- Job: the rear support of the left rod pin, through which a hydraulic cylinder drives a shear's blade beam. The beam plate supports the pin's front end.
- Datum: the crossing of pin axis and rod axis.
- The pin's bronze block is 139.9 mm square with R14 corners, and lies 40.2 to 99.8 mm behind the datum. It must locate the beam sideways.
- Pin and rear block enter from the rear.
- The rod's eye reaches 36 mm behind the datum.
- A keeper, 60 × 220 × 10 mm, closes the rear, 100 mm behind the datum, with two M12 screws 180 mm apart, one above the other.
- Beam members stand 100 mm outward and 123 mm inward; the beam's top is 110 mm up.
- Load: half of 825 kN, downward. Upward, only the beam's weight.
- 60 a year.

This cheek passes 412.5 kN from the pin's block to the beam members on either side. It is 60 mm S235 plate, milled and welded between them, so it is 223 mm wide.

The window is 140 mm square and goes right through, as the block is as thick as the plate. With 0.1 mm of play it fixes the beam sideways. Its R12 corners are tighter than the block's R14, so the block bears on its flats: 412,500 / (112 × 59.6) = 62 MPa.

Below the window I leave 150 mm of plate. Taken as a beam between its two side welds, it sees 412,500 × 100 × 123 / 223 = 22.8 kNm, or about 100 MPa. Above the window 40 mm is enough, since only the beam's weight pulls there.

The window is finished on the welded, stress-relieved beam, in line with the front pocket; otherwise the pin would bind. Two M12 threads take the keeper.

CAD program (build123d, mm):

```python
"""Left pin cheek.

The origin is on the pin's axis in the rear face, 100 mm behind the brief's datum; x runs inward, y to the rear and z up.
"""

from build123d import *

RIGHT = (1, 0, 0)
FRONT = (0, -1, 0)
REAR = (0, 1, 0)
ORIGIN = (0, 0, 0)
CUT = Mode.SUBTRACT
BEAM_TOP = 1650
RIB_X = (-980, -490, 0, 490, 980)
RIB_T = 20
GUIDE_X, GUIDE_T = 1243, 60
CHEEK_Y, CHEEK_Z = (160, 220), 1320
PIN_Z = 1540
SLIDE_BLOCK = 140
SLIDE_PLAY = 3
KEEPER_SCREWS = 180
CYLINDER_X = 1113
METRIC = {3: (0.5, 5.5, 2.5, 5.5, 2.4), 4: (0.7, 7, 3, 7, 3.2), 5: (0.8, 8.5, 4, 8, 4.7), 6: (1, 10, 5, 10, 5.2), 8: (1.25, 13, 6, 13, 6.8), 10: (1.5, 16, 8, 16, 8.4),
          12: (1.75, 18, 10, 18, 10.8), 16: (2, 24, 14, 24, 14.8), 20: (2.5, 30, 17, 30, 18), 24: (3, 36, 19, 36, 21.5), 30: (3.5, 45, 22, 46, 25.6)}


def aim(at, way, across=None):
    """The place at a point whose z runs along way."""
    return Plane(at, across or (REAR if way[0] else RIGHT), way).location


def row_of(count, pitch):
    return [(k - (count - 1) / 2) * pitch for k in range(count)]


def span(ends):
    return ends[1] - ends[0]


def middle(ends):
    return (ends[0] + ends[1]) / 2


def outline(points):
    """A polygon; a third number rounds that corner."""
    if sum(a[0] * b[1] - b[0] * a[1] for a, b in zip(points, points[1:] + points[:1])) < 0:
        points = points[::-1]
    with BuildSketch() as sketch:
        Polygon(*[p[:2] for p in points], align=None)
        for u, v, radius in (p for p in points if len(p) == 3):
            fillet(sketch.vertices().sort_by_distance((u, v, 0))[0], radius)
    return sketch.sketch


def slab(plane, sketch, start, end, mode=Mode.ADD):
    """Extrudes a sketch from start to end along the plane's normal."""
    extrude(plane.offset(start) * sketch, end - start, dir=plane.z_dir, mode=mode)


def block(xs, ys, zs, mode=Mode.ADD):
    """A box; each size is (from, to), or a width about zero."""
    ends = [sorted(size) if isinstance(size, tuple) else (-size / 2, size / 2) for size in (xs, ys, zs)]
    with Locations(tuple(map(middle, ends))):
        Box(*map(span, ends), mode=mode)


def rounds(points, way, diameter, length, mode=Mode.ADD):
    with Locations(*[aim(at, way) for at in points]):
        Cylinder(diameter / 2, length, align=(Align.CENTER, Align.CENTER, Align.MIN), mode=mode)


def holes(points, way, diameter, depth, counterbore=None):
    rounds(points, way, diameter, depth, CUT)
    if counterbore:
        rounds(points, way, *counterbore, CUT)


def thread_of(size):
    """Major diameter and pitch."""
    return size if isinstance(size, tuple) else (size, METRIC[size][0])


def tap_drill(size):
    diameter, pitch = thread_of(size)
    return round(diameter - pitch, 1) if diameter < 14 else round(2 * (diameter - pitch)) / 2


def tapped(points, way, size, depth):
    """Blind threads, drilled three pitches deeper."""
    diameter, pitch = thread_of(size)
    holes(points, way, tap_drill(size), depth + 3 * pitch, (diameter, depth))


def pin_seat(side, at, depth):
    """A window for a rod pin's block, from the rear. The right block slides when the rake changes."""
    w, h = SLIDE_BLOCK / 2 + SLIDE_PLAY * (side > 0), SLIDE_BLOCK / 2
    slab(Plane(aim(at, FRONT)), outline([(-w, -h, 12), (w, -h, 12), (w, h, 12), (-w, h, 12)]), 0, depth, CUT)


side = -1

with BuildPart() as cheek:
    block((side * (RIB_X[-1] + RIB_T / 2 - CYLINDER_X), side * (GUIDE_X - GUIDE_T / 2 - CYLINDER_X)), (-span(CHEEK_Y), 0), (CHEEK_Z - PIN_Z, BEAM_TOP - PIN_Z))
    pin_seat(side, ORIGIN, span(CHEEK_Y))
    tapped([(0, 0, z) for z in row_of(2, KEEPER_SCREWS)], FRONT, 12, 24)

result = cheek.part
```
